- Seals the battery hatch in the floor of a mower that is hosed down (IPX5).
- The battery opening is 72.8 × 62.8 mm. Round it, in the hatch, runs a groove 4 mm wide and 2.4 mm deep, whose inner wall lies 1.5 mm outside the opening. The opening's corners have a radius of 0.6 mm, the groove's 2.1 mm on its inner wall and 6.1 mm on its outer.
- The chassis floor closes flat onto the hatch, plastic on plastic.
- Four 4.2 mm screws into plastic, at ±45 and ±40 mm from the opening's centre, pull the hatch up. They lie outside the groove.
- The owner opens it every few years, and it must seal again with the same part.
- Frost to summer heat, mud and water from below.
- One per mower, 30,000 a year.

Four screws in plastic can't pull hard and stand well apart, so the seal has to be soft. Silicone of 30 Shore A stays soft in frost and recovers after years under load.

It is a closed ring, moulded to the groove's own path. There is no joint to leak, and it lies in place while the hatch is lifted on.

The section is 2.6 mm wide and 3 mm high. In a groove 2.4 mm deep it is squeezed by 0.6 mm, or 20%, once the plastic faces meet. Rubber doesn't shrink in volume, so it needs room to spread: 7.8 mm² of seal in 9.6 mm² of groove fills 81%. It sits in the middle with 0.7 mm free on each side.

At that squeeze the ring, 292 mm long, pushes back with roughly 230 N. That is under 60 N a screw.

The model, in CadQuery:

```python
"""Hatch seal, not yet squeezed, at its place in the mower: z points up, the opening's centre is at x = 0, y = 13, and the chassis floor's underside at z = 78."""

import cadquery as cq

REAR_FLOOR_Z = 78
AXLE_Y = 13
BATTERY = (72, 62, 41)
HATCH_GROOVE = (1.5, 5.5, 2.4)
HATCH_SEAL = (2.6, 3)
BAY = (BATTERY[0] + 2 * 0.4, BATTERY[1] + 2 * 0.4, 0.6)  # length, width, corner radius

(inner, outer, deep), (wide, high) = HATCH_GROOVE, HATCH_SEAL
floor = REAR_FLOOR_Z - deep


def prism(margin):
    """The bay's outline, drawn out by margin, as high as the seal."""
    length, width, radius = BAY
    return (
        cq.Workplane("XY", origin=(0, AXLE_Y, floor))
        .rect(length + 2 * margin, width + 2 * margin)
        .extrude(high)
        .edges("|Z")
        .fillet(radius + margin)
    )


result = prism((inner + outer + wide) / 2).cut(prism((inner + outer - wide) / 2))
```
